Between a wrist frame and the skin, this part holds a soft battery cell and keeps the strap's force off it. The datum is the frame's skin face at the centre of its board holes, y toward the fingers. The cell measures 34 by 51.5 by 5 mm and lies from y = -44.5 to y = 7; the frame above is hollowed 2.5 mm for it, and it needs 0.5 mm to swell. The frame ends at y = -36.5, is 4 mm thick and has a window of 39 by 52 mm about the datum. Two M3 countersunk screws pass at x = ±25, y = -30.5, and their heads must not touch the skin. A strap centred at y = 11.5 pulls the frame down with 70 N at each side. Ten a year are needed.

A pouch cell must never be squeezed, so the force has to go round it. I print a 5 mm tray in PLA, skin side down, with a 2 mm floor and a channel 35 mm wide and 3 mm deep. With the frame's hollow that gives 5.5 mm for a 5 mm cell. Rails 8.5 mm wide carry the frame.

The strap pulls hardest at the front, so a 4 mm wall closes the channel there. If the wrist bears only on the centre line, the frame loads the wall at the tray's edge: 70 × 26 = 1,820 N mm. A rib rises 3.5 mm into the frame's window and makes the wall 8.5 mm high, which brings the stress to about 40 MPa. That is near what printed PLA bears, so the wall must be solid. At 5 mm the wall alone would see about 120 MPa.

Behind the frame only the floor continues under the cell. The screw heads sit 1 mm deep, and the edges on the skin are chamfered 1.2 mm.

The model, in OpenSCAD:

```openscad
// Control tray.

$fn = 96;
eps = 0.01;

BOARD_HOLES = [50, 61];
M3_CLEAR = 3.4;
M3_SINK = 6.8;
CONTROL_L = 73;
CELL_W = 34;
CELL_L = 51.5;
CELL_REAR = -44.5;
TRAY_W = 52;
TRAY_H = 5;
TRAY_FLOOR = 2;
TRAY_EDGE = 1.2;
TRAY_WALL = 4;  // across the front; takes most of the strap's pull there
TRAY_RIB_W = 37;  // width and height by which that wall stands up into the frame's window
TRAY_RIB = 3.5;
TRAY_EAR = 9;  // round each rear screw
TRAY_SINK = 1;  // depth of its head under the skin side
CELL_PLAY = 0.5;
CORNER_R = 1.5;

frame_rear = -CONTROL_L / 2;
rear = CELL_REAR;
front = CELL_REAR + CELL_L + CELL_PLAY;
ear_x = (BOARD_HOLES[0] + TRAY_EAR) / 2;
ear_y = (TRAY_EAR - BOARD_HOLES[1]) / 2;
screws = [for (i = [-1, 1]) [i * BOARD_HOLES[0] / 2, -BOARD_HOLES[1] / 2]];

// Right half of the plan, rear to front:
// x, y, direction of the outward normal before the corner, 1 = outer / -1 = inner corner
corners = [
    [CELL_W / 2, rear, -90, 1],
    [CELL_W / 2, frame_rear, 0, -1],
    [ear_x, frame_rear, -90, 1],
    [ear_x, ear_y, 0, 1],
    [TRAY_W / 2, ear_y, 90, -1],
    [TRAY_W / 2, front + TRAY_WALL, 0, 1]
];

function dir(a) = [cos(a), sin(a)];

// Points of one rounded corner, with the outline moved in by inset
function corner_arc(c, inset) =
    let (
        s = c[3],
        centre = [c[0], c[1]] - s * CORNER_R * (dir(c[2]) + dir(c[2] + 90 * s)),
        steps = $fn / 4
    )
    [for (k = [0 : steps]) centre + (s * CORNER_R - inset) * dir(c[2] + 90 * s * k / steps)];

function plan(inset = 0) =
    let (
        half = [for (c = corners) each corner_arc(c, inset)],
        n = len(half)
    )
    concat(half, [for (i = [n - 1 : -1 : 0]) [-half[i][0], half[i][1]]]);

// Tray block with its lower edge chamfered all round
module block() {
    layers = [
        [-TRAY_H, TRAY_EDGE],
        [-TRAY_H + TRAY_EDGE, 0],
        [0, 0]
    ];
    n = len(plan());
    polyhedron(
        points = [for (l = layers) for (p = plan(l[1])) [p[0], p[1], l[0]]],
        faces = concat(
            [[for (i = [0 : n - 1]) i]],
            [for (j = [0, 1]) for (i = [0 : n - 1])
                let (
                    k = (i + 1) % n,
                    low = j * n,
                    high = low + n
                )
                each [
                    [low + i, high + i, high + k],
                    [low + i, high + k, low + k]
                ]],
            [[for (i = [n - 1 : -1 : 0]) 2 * n + i]]
        ),
        convexity = 6
    );
}

module cell_pocket() {
    w = CELL_W + 2 * CELL_PLAY;
    translate([-w / 2, front - 2 * CELL_L, TRAY_FLOOR - TRAY_H])
        cube([w, 2 * CELL_L, TRAY_H - TRAY_FLOOR + eps]);
}

module rib() {
    b = TRAY_RIB_W / 2;
    t = b - TRAY_RIB / tan(60);
    translate([0, front + TRAY_WALL, 0])
        rotate([90, 0, 0])
            linear_extrude(TRAY_WALL)
                polygon([[-b, -eps], [b, -eps], [b, 0], [t, TRAY_RIB], [-t, TRAY_RIB], [-b, 0]]);
}

// Screw hole from the skin side, its head's seat at z = 0
module screw_hole() {
    cylinder(d = M3_CLEAR, h = TRAY_H);
    cylinder(r1 = M3_SINK / 2, r2 = 0, h = M3_SINK / 2);
    translate([0, 0, -TRAY_SINK - eps])
        cylinder(d = M3_SINK, h = TRAY_SINK + eps);
}

difference() {
    union() {
        difference() {
            block();
            cell_pocket();
        }
        rib();
    }
    for (p = screws)
        translate([p[0], p[1], TRAY_SINK - TRAY_H])
            screw_hole();
}
```
